This plate closes the underside of a subsoiler's welded box beam, which is swept back 13.5° each side of the centreline. Measured from the beam's front apex, the front walls' inner faces meet 15.4 mm back, and the rear walls' inner faces run parallel, 285 mm behind them; end plates close the wings 874 mm out at the front and 849 mm at the rear. Three shank sleeves, 64 mm wide, slide in from behind at the centre and 762 mm to each side, with their fronts 68.7 mm back at the centre and 251.6 mm back outside. The first 12.6 mm of a sleeve is only its front plate, 34 mm wide, with a 12 mm fillet weld in the step on each side; the full width starts behind that. Two lugs pass through, 370 to 395 mm out and 305 to 385 mm back. An outer shank striking a stone twists its wing with 31 kN m, of which an estimated 17 kN m must pass round the front of its sleeve. The beam works outdoors; 300 decks are needed a year.

The deck has to carry twist although three sleeves cut into it from behind. I make it in one piece across both wings, laser-cut from 12 mm S355 and painted after welding. Away from the slots the twist is mild: 31 kN m over twice a 300 × 88 mm cell gives 590 N/mm, or about 50 MPa. The thickness is set by the plate left in front of the slots, as little as 46 mm.

The slots are plain and open at the back, 65 mm wide for a 64 mm sleeve, so a welded sleeve can be pushed home. Their front corners have a 12 mm radius to ease the stress there. The lug slots are 26 × 81 mm, 1 mm larger than the lugs. A 12 mm drain hole in each wing, 600 mm from the centre, lets water out.

The model, in FreeCAD:

```python
"""Bottom deck."""

import math
import FreeCAD as App
import Part
from FreeCAD import Vector

SWEEP, WING_L, BOX_W, BOX_H = 13.5, 900, 310, 100
END_MITRE = 8.5
FRONT_T, WALL_T, DECK_T = 15, 10, 12
WINDOW_PLAY, WINDOW_FIT = 1, 0.1  # sleeves and lugs in the decks: all play, and the gap where the jig pushes them home
SLOT_R = 12  # corners of the decks' slots
DRAIN_D = 12
DRAIN_X = 600
PLATE_T = 15
LUG_X = 370
LUG_Y = 345
LUG_W = 80
LUG_T = 25
SHANK_X, RAKE = 762, 6.5
SHANK_W = 135
SHANK_T = 32
SLEEVE_GAP, SLEEVE_END_U = SHANK_T + 2, -SHANK_W / 2 - 2  # room for rolled plate, plasma-cut edges and paint
SLEEVE_GRIP = SLEEVE_GAP + 2 * PLATE_T


def cos(angle):
    return math.cos(math.radians(angle))


def tan(angle):
    return math.tan(math.radians(angle))


def mid_y(x):
    """The middle of the box, fore and aft, at x."""
    return BOX_W / 2 / cos(SWEEP) + abs(x) * tan(SWEEP)


def wing_strip(front, rear, start=0, end=None):
    """Corners of a strip along a wing, from x = start to x = end, or to the end plate."""
    inner = [Vector(start / cos(SWEEP) + w * tan(SWEEP), w, 0) for w in (front, rear)]
    outer = [Vector(end / cos(SWEEP) + w * tan(SWEEP) if end else WING_L + w * tan(END_MITRE), w, 0) for w in (front, rear)]
    return [inner[0], *outer, inner[1]]


z = 0
drains = (-DRAIN_X, DRAIN_X)

front = (SLEEVE_END_U - PLATE_T) / cos(RAKE) + (z - BOX_H / 2) * tan(RAKE) - WINDOW_FIT
home = WINDOW_PLAY / 2 - WINDOW_FIT  # a sleeve lies against its slot's left and front edges, a lug against left and rear

sweep = App.Rotation(Vector(0, 0, 1), SWEEP)
corners = [sweep.multVec(p) for p in wing_strip(FRONT_T, BOX_W - WALL_T)]
wing = Part.Face(Part.makePolygon(corners + corners[:1])).extrude(Vector(0, 0, DECK_T))

# plain slots pass the sleeves' beads
slots = []
slot_w = SLEEVE_GRIP + WINDOW_PLAY
for x in (-SHANK_X, 0, SHANK_X):
    slot = Part.makeBox(slot_w, BOX_W, DECK_T, Vector(x + home - slot_w / 2, mid_y(x) + front, 0))
    upright = [e for e in slot.Edges if e.BoundBox.ZLength > DECK_T / 2]
    slots.append(slot.makeFillet(SLOT_R, upright))

window_t, window_w = LUG_T + WINDOW_PLAY, LUG_W + WINDOW_PLAY
lug_windows = [
    Part.makeBox(
        window_t,
        window_w,
        DECK_T,
        Vector(side * (LUG_X + LUG_T / 2) + home - window_t / 2, LUG_Y - home - window_w / 2, 0),
    )
    for side in (-1, 1)
]

drain_holes = [Part.makeCylinder(DRAIN_D / 2, DECK_T, Vector(x, mid_y(x), 0)) for x in drains]

deck = wing.fuse(wing.mirror(Vector(0, 0, 0), Vector(1, 0, 0))).removeSplitter()
result = deck.cut(slots + lug_windows + drain_holes).removeSplitter()
Part.show(result)
```
